Users run the titrator from a sloping panel with a display and 27 switches. This part covers the panel and gives the switches their keys. Origin: middle of the panel's foot; y up the slope; mm.

- Panel: 131 long, 204 wide at the foot, 196.5 at the top, sides and foot rounded by 1.5. The foot bows out by 6 in the middle.
- Display: bezel 120 × 89, flush with the panel, centred at (-11.5, 70.5); picture 113.5 × 82.5.
- Switch tops stand 0.15 above the panel.
- Menu: x -84, y 55.9 to 106 in steps of 16.7. Start: (-84, 24.5).
- Soft keys: y 15, x -59.5 to 36.5 in steps of 24.
- Numbers: x 57.7, 72, 86.3, at the menu's heights.
- Enter: (72, 24.5); arrows 15 beside it and 13 above and below.
- Finger force 2 to 4 N.
- Spilt titrant must stay out; wiped with ethanol.
- Yearly need: 1,500.

One unbroken film covers all 27 switches, so there are no gaps round the keys for titrant to enter. It is PET, 0.26 mm thick, embossed warm and then die-cut to its outline.

- The keys rise 0.3 mm. The switches stand 0.15 mm above the panel, so 0.15 mm stays free under each key. A flat film would rest on the switches and press them.
- The keys' edges slope at 45 degrees, which leaves no steep step to hold dirt when the panel is wiped.
- The window is 116 × 85 mm. The film laps the bezel by 2 mm all round to seal there, and stays 1.25 mm clear of the picture.
- The outline keeps 2.5 mm inside the panel's sides, clear of their 1.5 mm rounding, and follows the bowed foot.
- Number keys are 10.5 mm across, which leaves 3.8 mm between neighbours in a row. Start is the largest key, 18 × 17 mm.

The model, in CadQuery:

```python
"""Keypad."""

from math import cos, radians, sin, tan
import cadquery as cq

CASE_HALF = 102.5
SHELL_DRAFT = 3
BOW = 5
SEAM_LOW = 68
SLOPE, PANEL_FOOT, PANEL_L = 33, (8, 77.5), 131
FILM, EMBOSS, KEYPAD_MARGIN = 0.26, 0.3, 2.5
WINDOW_AT, WINDOW = (-11.5, 70.5), (116, 85)
MENU_X, PAD_X, PAD_PITCH, ENTER_Y = -84, 72, (14.3, 16.7), 24.5
START_KEY, ENTER_KEY = (MENU_X, ENTER_Y), (PAD_X, ENTER_Y)
MENU_KEYS = [(MENU_X, 106 - k * PAD_PITCH[1]) for k in range(4)]
SOFT_KEYS = [(WINDOW_AT[0] + k * 24, 15) for k in range(-2, 3)]
NUMBER_KEYS = [(PAD_X + i * PAD_PITCH[0], y) for _, y in MENU_KEYS for i in (-1, 0, 1)]
ARROW_KEYS = {0: (PAD_X + 15, ENTER_Y), 90: (PAD_X, ENTER_Y + 13), 180: (PAD_X - 15, ENTER_Y), 270: (PAD_X, ENTER_Y - 13)}


def slope(degrees):
    return tan(radians(degrees))


def shell_in(z):
    return (z - SEAM_LOW) * slope(SHELL_DRAFT)


def keypad_edge():
    """Right-hand corners of the keypad, and the middle of its bowed lower edge."""
    corners = [
        (CASE_HALF - shell_in(PANEL_FOOT[1] + y * sin(radians(SLOPE))) - KEYPAD_MARGIN, y)
        for y in (KEYPAD_MARGIN, PANEL_L - KEYPAD_MARGIN - 0.5)
    ]
    return *corners, (0, KEYPAD_MARGIN - BOW / cos(radians(SLOPE)))


def rounded_blocks(points, length, width, radius, height):
    return (
        cq.Workplane("XY")
        .pushPoints(points)
        .rect(length, width)
        .extrude(height)
        .edges("|Z")
        .fillet(radius)
    )


def embossed_keys():
    """Keys standing on z = 0, with 45 degree flanks above the film."""
    height = FILM + EMBOSS
    groups = [
        rounded_blocks(MENU_KEYS, 18, 12, 2, height),
        rounded_blocks([START_KEY], 18, 17, 2, height),
        rounded_blocks(SOFT_KEYS, 17, 12, 2, height),
        rounded_blocks([ENTER_KEY], 16, 13, 2, height),
        cq.Workplane("XY").pushPoints(NUMBER_KEYS).circle(5.25).extrude(height),
    ]
    arrow = (
        cq.Workplane("XY")
        .polyline([(-4.5, -8.5), (10.5, 0), (-4.5, 8.5)])
        .close()
        .extrude(height)
        .edges("|Z")
        .fillet(1.2)
    )
    for angle, (x, y) in ARROW_KEYS.items():
        groups.append(arrow.rotate((0, 0, 0), (0, 0, 1), angle).translate((x, y, 0)))
    return [group.faces(">Z").edges().chamfer(EMBOSS) for group in groups]


def make_keypad():
    (x0, y0), (x1, y1), middle = keypad_edge()
    keypad = (
        cq.Workplane("XY")
        .moveTo(-x0, y0)
        .threePointArc(middle, (x0, y0))
        .lineTo(x1, y1)
        .lineTo(-x1, y1)
        .close()
        .extrude(FILM)
        .edges("|Z")
        .fillet(3)
        .cut(rounded_blocks([WINDOW_AT], *WINDOW, 0.8, FILM))
    )
    for keys in embossed_keys():
        # the hollow underneath follows the raised key
        keypad = keypad.union(keys).cut(keys.translate((0, 0, -FILM)))
    return keypad


result = make_keypad()
```
